The last axis of a welding robot is hollow, and a 16 mm torch cable runs down through it. A fixed liner has to guide the cable past the turning gear and keep the gear's grease from it.

Taken downward from the wrist housing's top face, in mm:
- Housing roof: 0 to 5.5, with a 24 H7 hole, its lower edge chamfered by 0.3. On one side, from 14 off the hole's axis, the housing stands 10.5 above the roof. The liner is fixed here. It is pushed in from above, and there is no room for screws.
- Ring gear: turning, 24.4 bore, from 12.5 to 18.
- Tool flange: turning, 24 bore, from 18.2 to 35.
- Insulating spacer: turning, 26 bore, from 35.5 to 43.
- Torch mount: begins at 40.
- Above the roof the cable bends with the wrist, by up to 120°.
- Turning speed: up to 171 rpm, both ways.
- A 21 x 1.5 O-ring is available as the seal.
- Yearly need: 400.

Everything happens between the 16 mm cable and the 24 mm bores. The liner takes a 19 mm bore, so the cable can slide and twist, and a 23.6 mm outside, which runs 0.2 mm clear of the turning flange. That leaves a 2.3 mm wall.

Acetal suits this: the cable slides on it, a brief touch of the flange does no harm, and it is springy enough to snap in. A collar 27.4 mm across rests on the roof. Just under the roof a barb stands out by 0.35 mm a side, with a tapered lead, so the liner pushes in from above without screws.

The flange drags on the liner through the O-ring, and a 24.0 mm neck would turn in the 24 H7 hole, without any grip. So the neck is 24.15 mm, a press fit. The hole can squeeze the barb by as much as the neck, 0.15 mm, so the barb is 24.85 mm: the 24.7 mm that remain still stand out further than the hole's 0.3 mm chamfer, which opens to 24.6 mm.

The O-ring sits in a groove about 22 mm down, inside the tool flange's bore. The groove's floor is 21.5 mm across, which leaves 1.25 mm for the 1.5 mm cord: a light squeeze of 0.25 mm for a turning seal.

The upper mouth flares to 22 mm for the bending cable. The lower end passes the flange's bore by 2 mm. It is turned from 30 mm bar.

The part in FreeCAD (millimetres):

```python
"""Wrist bush. z points up from the housing's top face, so depths below that face are negative."""

import FreeCAD as App
import Part
from FreeCAD import Vector


BUSH_SEAT = 24
BUSH_BORE = 19
BUSH_GRIP = 0.075  # on the radius: the neck is pressed into its seat, so the O-ring's drag can't turn it
WRIST_BUSH = [(BUSH_BORE / 2, -37), (11.3, -37), (11.8, -36.5), (11.8, -7.6), (12.425, -6), (12.425, 0), (13.7, 0), (13.7, 1.5), (13.2, 2), (BUSH_BORE / 2 + 1.5, 2), (BUSH_BORE / 2, -1)]
WRIST_BUSH_GROOVES = (BUSH_SEAT / 2 + BUSH_GRIP, -5.55, 0), (10.75, -23.1, -20.9)  # radius and ends: one leaves a barb under the wrist's roof, and one takes the O-ring that keeps the grease in


def box(u0, u1, v0, v1):
    return [(u0, v0), (u1, v0), (u1, v1), (u0, v1)]


def turned(profile):
    """A revolve of (radius, z) points about the z axis."""
    points = [Vector(r, 0, z) for r, z in profile]
    face = Part.Face(Part.makePolygon(points + points[:1]))
    return face.revolve(Vector(0, 0, 0), Vector(0, 0, 1), 360)


def grooved(profile, *grooves):
    piece = turned(profile)
    for r, start, end in grooves:
        piece = piece.cut(turned(box(r, r + 2, start, end)))
    return piece.removeSplitter()


result = grooved(WRIST_BUSH, *WRIST_BUSH_GROOVES)
Part.show(result)
```
